Design the reusable ring that holds adhesive tape, with a 200 mm wafer at its centre, through sawing, washing and die pick-up; 4,000 are needed a year. Measured from the wafer's centre, it is 133.35 mm to the front, rear and both sides, runs in slots at least 267.7 mm wide, spins inside a 320 mm circle, and locates on two 3.2 mm pins at 63.5 mm left and right and 119.85 mm forward, whose spacing may vary slightly. It must leave 19 mm of free tape round the wafer and a 10 mm flat band for tape and a steel wheel cutter, weigh no more than 160 g, offer a gripper 80 mm of straight front edge, and survive water, isopropanol, 80 °C, a 100 N push in its plane and a 20 N knock at its centre while gripped.

The cutter and the knock settle the material. With the front edge gripped, 20 N at 133 mm bends two bands about 11.7 mm wide and 1.2 mm thick to about 470 MPa, so I use stainless steel 420, hardened, which yields at about 1,300 MPa.

The blank is laser cut from 1.5 mm sheet and ground to 1.2 mm after hardening; left at 1.5 mm it would weigh 180 g, not 144 g. Four flats guide it in the slots, and arcs on a 287 mm circle keep it inside the spinning room. The 242.4 mm opening leaves 21.2 mm of free tape.

One pin seats in a 60 degree vee. The other meets a ledge open to the side, so a small spacing error can't jam the ring. The ledge is 15.1 mm behind the front flat and the vee's sharp corner 16.7 mm, which keeps the ring square. Notch roots have a 1 mm radius against quench cracks, below the pin's 1.6 mm so that it bears on the flanks. All face edges are rounded to 0.2 mm to spare tape and gloves.

CAD program (build123d, mm):

```python
"""Frame."""

from math import radians, sin, tan
from build123d import *

ACROSS_FLATS = 266.7
OUTSIDE_D = 287
OPENING_D = 242.4
THICKNESS = 1.2
CORNER_R = 1  # in the notch roots too: smaller than a pin, which must bear on the flanks
EDGE_R = 0.2  # broken all round, to spare tape and gloves
STEP_X = -60.4
VEE_X = 63.5
FLANK_ANGLE = 30  # from the centre line: the vee opens 60 degrees, the step 120
PIN_D = 3.2  # the machine's two locating pins
PIN_SETBACK = 13.5  # from the front flat to the line through both pins
FRONT_FLAT = 90
SHOULDER_DEPTH = 5.5
FRONT_Y = -ACROSS_FLATS / 2
SHOULDER_Y = FRONT_Y + SHOULDER_DEPTH
FLANK_SLOPE = tan(radians(FLANK_ANGLE))
PIN_Y = FRONT_Y + PIN_SETBACK
LEDGE_Y = PIN_Y + PIN_D / 2
VEE_Y = PIN_Y + PIN_D / 2 / sin(radians(FLANK_ANGLE))

with BuildPart() as frame:
    with BuildSketch() as plan:
        # Rim with four flats
        Circle(OUTSIDE_D / 2)
        Rectangle(ACROSS_FLATS, ACROSS_FLATS, mode=Mode.INTERSECT)
        # Step notch: its ledge stops the frame from turning
        Polygon(
            (-FRONT_FLAT / 2, FRONT_Y),
            (STEP_X + (LEDGE_Y - SHOULDER_Y) * FLANK_SLOPE, SHOULDER_Y),
            (STEP_X, LEDGE_Y),
            (-OUTSIDE_D / 2, LEDGE_Y),
            (-OUTSIDE_D / 2, FRONT_Y),
            align=None, mode=Mode.SUBTRACT,
        )
        # Vee notch: a pin seats on both flanks
        Polygon(
            (VEE_X + (VEE_Y - FRONT_Y) * FLANK_SLOPE, FRONT_Y),
            (VEE_X, VEE_Y),
            (VEE_X - (VEE_Y - SHOULDER_Y) * FLANK_SLOPE, SHOULDER_Y),
            (FRONT_FLAT / 2, FRONT_Y),
            align=None, mode=Mode.SUBTRACT,
        )
        # Rounded corners, and roots that don't crack in the quench
        fillet(plan.vertices(), CORNER_R)
        # Opening for the tape and the wafer
        Circle(OPENING_D / 2, mode=Mode.SUBTRACT)
    extrude(amount=THICKNESS)
    fillet(frame.faces().filter_by(Plane.XY).edges(), EDGE_R)

result = frame.part
```
